This lid closes a small fanless vision computer and has to cool its processor. 300 a year are needed. Heights are from the circuit board's top face; positions from the middle of the case.

- Case: 104 x 86 mm with 6 mm corners. Its rim is at 4.9 mm. Above the board its walls are 2.5 mm thick, with 3.5 mm corners inside.
- Four M2.5 screws come up through case and board at ±46.5, ±37.5 mm and reach 3.1 mm above the board. The lid must press the board down there.
- The case's front wall has a gap 85 mm wide from the board's underside, at -1.6 mm, up to the rim, which the lid should fill. The gap's lower corners are rounded by 1.1 mm, and the board's edge lies 2.8 mm behind the wall's face.
- Processor: 20 x 20 mm, 3 mm high, its middle 5 mm behind the centre. A gap pad of 1 mm and 3 W/mK lies on it and should be squeezed to 0.8 mm.
- The board gives off 6 W.
- Total height of case and lid: 30 mm at most. The top should stay free of screws.

The processor's heat needs a short metal path to the outside, so the lid is aluminium, milled in one piece with all that hangs under it.

A 24 x 24 mm pad stands 1.1 mm down from the lid's underside. It ends 0.8 mm above the processor and squeezes the gap pad as asked. At 6 W the gap costs 6 x 0.0008 / (3 x 0.0004) = 4 K. Lid and case sides offer about 0.019 m² to the air; at 10 W/m²K that is some 32 K above the room, to be tested.

The sheet itself is 1.5 mm thick, with a 0.6 mm chamfer round the top. Too thin for a thread, it gets four posts, 5 mm across and 4.9 mm long. They press on the board and hold 3.9 mm of M2.5 thread, which ends inside, so the top stays closed. They clear the case's inside corners by 0.29 mm; at 5.4 mm across they would clear them by only 0.09 mm, which ordinary milling tolerances use up.

A lip 84.6 mm wide and 2 mm thick closes the gap over the ports. If it ended at the board's top face, a slot 1.6 mm high would stay open under it, in front of the board's edge. So it reaches 1.4 mm further down, 0.8 mm in front of that edge, and ends 0.2 mm above the ports. Its lower corners are rounded by 1.1 mm, like the gap's.

The part in CadQuery (millimetres):

```python
"""Computer lid. It carries the processor's heat away. z = 0 is the case's underside; the board's top face is at z = 19.6."""

import cadquery as cq

PITCH = {2.5: 0.45}
GASKET_SQUEEZED = 0.8
BOARD = 1.6
COMPUTER = (104, 86, 26)
COMPUTER_CORNER = 6
COMPUTER_LID = 1.5
PORT_TOP = 18
PORT_LIP = 85


def corners(a, b):
    return [(i * a, j * b) for i in (-1, 1) for j in (-1, 1)]


CASE_TOP, PORT_WALL, CASE_SINK = COMPUTER[2] - COMPUTER_LID, -COMPUTER[1] / 2, 2.7
BOARD_TOP = PORT_TOP + BOARD
CHIP_TOP = PORT_TOP + BOARD + 3
LID_EDGE = 0.6
CASE_SPOTS = corners(COMPUTER[0] / 2 - 5.5, COMPUTER[1] / 2 - 5.5)
CASE_SCREW = (2.5, 20)                 # thread, length
CASE_GRIP = BOARD_TOP - CASE_SINK


def lid_posts():
    """Slim enough to clear the case's inside corners."""
    return (
        cq.Workplane("XY", origin=(0, 0, BOARD_TOP))
        .pushPoints(CASE_SPOTS)
        .circle(5 / 2)
        .extrude(CASE_TOP - BOARD_TOP)
    )


def lid_lip():
    """Over the ports, in front of the board's edge."""
    z0 = PORT_TOP + 0.2
    return cq.Workplane("XY", origin=(0, PORT_WALL, z0)).box(
        PORT_LIP - 0.4, 2, CASE_TOP - z0, centered=(True, False, False)
    )


def heat_pad():
    z0 = CHIP_TOP + GASKET_SQUEEZED
    return (
        cq.Workplane("XY", origin=(0, 5, z0))
        .rect(24, 24)
        .extrude(CASE_TOP - z0)
        .edges("|Z")
        .fillet(3)
    )


def case_threads():
    m, length = CASE_SCREW
    depth = round(length - CASE_GRIP + 1.5 * PITCH[m] + 0.15, 1)
    core = round(m - PITCH[m], 1)
    mouths = cq.Workplane("XY", origin=(0, 0, BOARD_TOP)).pushPoints(CASE_SPOTS)
    threads = mouths.circle(m / 2).extrude(depth)
    drilled = mouths.circle(core / 2).extrude(depth + 2 * PITCH[m], combine=False)
    return threads.union(drilled)


lid = (
    cq.Workplane("XY", origin=(0, 0, CASE_TOP))
    .rect(COMPUTER[0], COMPUTER[1])
    .extrude(COMPUTER_LID)
    .edges("|Z")
    .fillet(COMPUTER_CORNER)
    .faces(">Z")
    .edges()
    .chamfer(LID_EDGE)
)
lid = lid.union(lid_lip()).faces("<Z").edges("|Y").fillet(1.1)   # the lip's lower corners, like those of the case's gap

result = lid.union(lid_posts()).union(heat_pad()).cut(case_threads())
```
